In a motor's holding brake, six springs push a steel armature away from this magnet body; its coil pulls the armature back. Datum: the pole face, angles about the shaft.

- Armature: 62 mm across, with notches 6.1 mm wide in its rim for the three spacers, 0.15 mm away when new and 0.3 mm when worn.
- Springs: 4.2 mm outside, 12 mm long with the new brake closed. They press on the armature's outer ring and total 275 N when open.
- Coil: 32.2 mm inside, 49.8 mm outside, 16 mm long, to be covered with resin. It gives 400 ampere-turns at worst. Two 1 mm leads, with splices, leave outward at 0°.
- Three 6 mm spacers stand on the pole face at radius 28 mm, at 60°, 180° and 300°, under M3 screws.
- Behind, the end shield has a 62.1 mm recess and M3 screws at radius 28 mm, at 0°, 110° and 250°.
- The shaft passing through is 15.8 mm.

Make 6,000 a year.

The body is the magnet's iron, so it is low-carbon steel, S235, turned from bar and zinc-plated. It is 62 mm across and 21 mm long, with an 18 mm bore that clears the shaft by 1.1 mm.

A ring-shaped window, 32 to 50 mm across and 17 mm deep, takes the coil and leaves 1 mm for resin. The inner pole has 550 mm² and the outer about 920 mm², of which some 840 mm² faces the notched armature. At 400 ampere-turns and a 0.3 mm gap they pull some 370 N before losses in the iron, against 275 N of spring force. A worn brake should therefore open, which a test must confirm.

The spring pockets go in the outer pole, every 60° from 30°, between the spacers. They are 4.4 mm wide and 11.85 mm deep, so each spring stands out by the new air gap. The lead slot, 4 mm wide and 7 mm deep, is open to the pole face: the coil drops in with its leads already spliced.

The part in FreeCAD (millimetres):

```python
"""Brake body. Its origin is the middle of its back, and the pole face lies at z = 21."""

import FreeCAD as App
import Part
from FreeCAD import Vector
from math import cos, radians, sin, tan

CHAMFER = 0.5
M3_TAP = (3, 0.5, 7.5, 9)
BRAKE_D = 62
BRAKE_L = 21
BRAKE_BORE = 18
BRAKE_R = 28
BRAKE_SCREW_ANGLES = (0, 110, 250)  # uneven, so that it fits its shield one way only
WINDOW_ID, WINDOW_OD, WINDOW_DEPTH = 32, 50, 17
AIR_GAP = 0.15
SPACER_ANGLE = 60
SPRINGS = 6
SPRING_ANGLE = 30
SPRING_L = 12
SPRING_POCKET = 4.4
LEAD_SLOT_W, LEAD_SLOT_DEPTH = 4, 7  # open to the pole face: the coil's leads and their splices drop in with it


def polar(r, angle):
    return r * cos(radians(angle)), r * sin(radians(angle))


def circle_of(r, count, start=0):
    return [polar(r, start + 360 * k / count) for k in range(count)]


BRAKE_SCREWS, SPACERS = [polar(BRAKE_R, angle) for angle in BRAKE_SCREW_ANGLES], circle_of(BRAKE_R, 3, SPACER_ANGLE)
SPRING_SEATS = circle_of(BRAKE_R, SPRINGS, SPRING_ANGLE)


def band(inner_d, outer_d, z0, z1):
    outer = Part.makeCylinder(outer_d / 2, z1 - z0, Vector(0, 0, z0))
    return outer.cut(Part.makeCylinder(inner_d / 2, z1 - z0, Vector(0, 0, z0)))


def tapped(tap):
    """What a drill, and a tap after it, take out below z = 0."""
    d, pitch, thread_depth, depth = tap
    r = (d - pitch) / 2
    tip = r * tan(radians(31))
    thread = Part.makeCylinder(d / 2, thread_depth, Vector(0, 0, -thread_depth))
    drill = Part.makeCylinder(r, depth - thread_depth, Vector(0, 0, -depth))
    point = Part.makeCone(0, r, tip, Vector(0, 0, -depth - tip))
    return thread.multiFuse([drill, point]).removeSplitter()


def on_face(points, z, flip=False):
    turn = App.Rotation(Vector(1, 0, 0), 180 if flip else 0)
    return [App.Placement(Vector(x, y, z), turn) for x, y in points]


POCKET_DEPTH = SPRING_L - AIR_GAP

body = Part.makeCylinder(BRAKE_D / 2, BRAKE_L)
body = body.makeChamfer(CHAMFER, [e for e in body.Edges if abs(e.CenterOfMass.z) < 0.01])
body = body.cut(Part.makeCylinder(BRAKE_BORE / 2, BRAKE_L))
body = body.cut(band(WINDOW_ID, WINDOW_OD, BRAKE_L - WINDOW_DEPTH, BRAKE_L))

for x, y in SPRING_SEATS:
    body = body.cut(Part.makeCylinder(SPRING_POCKET / 2, POCKET_DEPTH, Vector(x, y, BRAKE_L - POCKET_DEPTH)))

hole = tapped(M3_TAP)
for place in on_face(SPACERS, BRAKE_L) + on_face(BRAKE_SCREWS, 0, flip=True):
    body = body.cut(hole.transformed(place.toMatrix()))

slot_l = BRAKE_D - WINDOW_OD
body = body.cut(
    Part.makeBox(
        slot_l,
        LEAD_SLOT_W,
        2 * LEAD_SLOT_DEPTH,
        Vector(BRAKE_R - slot_l / 2, -LEAD_SLOT_W / 2, BRAKE_L - LEAD_SLOT_DEPTH),
    )
)

result = body.removeSplitter()
Part.show(result)
```
